This toothed wheel drives a rubber track of a 450 kg mower, with a peak torque of 240 N m in either direction, in mud and grit. The track's inner face runs at 84 mm radius about the shaft's axis, and its steel cords lie 6 mm further out. It has a pocket every 57 mm (nominal), 30 mm long, 22 mm wide and 13 mm deep, between two rows of guide horns that stand 24 mm apart. The track wraps the wheel by only about 54°. A steel hub of 52 mm outside diameter carries the wheel. 600 are needed a year.

At the cords' radius of 90 mm the circumference is 565 mm, which takes ten links, so there are ten teeth. With 54° of wrap and 36° between teeth, one tooth may take the whole pull: 240 / 0.09 = 2.7 kN.

The wheel is laser cut from 18 mm S355 plate, which leaves 2 mm on each side in the pocket. A tooth stands 11 mm high and is 23 mm wide at the rim. Loaded at its tip, it sees 2,700 × 11 / (18 × 23² / 6) = 19 MPa, so wear decides the thickness and not strength. The flanks taper to 12 mm at the tip, with rounded corners, so that the teeth enter and leave the pockets freely.

Five 32 mm holes save weight and leave about 13 mm of plate inside and outside them. The 52.3 mm bore slips over the hub for welding.

The part in CadQuery (millimetres):

```python
"""Sprocket. The toothed plate; it is welded to its hub."""

import cadquery as cq

SPROCKET_R = 84
TEETH = 10
TOOTH_H = 11
SPROCKET_T = 18
WELD_PLAY = 0.3

SPROCKET_BOSS, SPROCKET_HOLES = 52, (5, 55, 32)

tooth = (
    cq.Workplane("XY")
    .polyline([(-3, -13), (TOOTH_H, -6), (TOOTH_H, 6), (-3, 13)])
    .close()
    .extrude(SPROCKET_T)
    .edges("|Z and >X")
    .fillet(3)
)
teeth = (
    cq.Workplane("XY")
    .polarArray(SPROCKET_R, 0, 360, TEETH)
    .eachpoint(lambda loc: tooth.val().moved(loc))
)

sprocket = (
    cq.Workplane("XY")
    .circle(SPROCKET_R)
    .extrude(SPROCKET_T)
    .union(teeth)
    .cut(
        cq.Workplane("XY")
        .circle((SPROCKET_BOSS + WELD_PLAY) / 2)
        .extrude(SPROCKET_T)
    )
    .polarArray(SPROCKET_HOLES[1], 0, 360, SPROCKET_HOLES[0])
    .circle(SPROCKET_HOLES[2] / 2)
    .cutThruAll()
)

result = sprocket
```
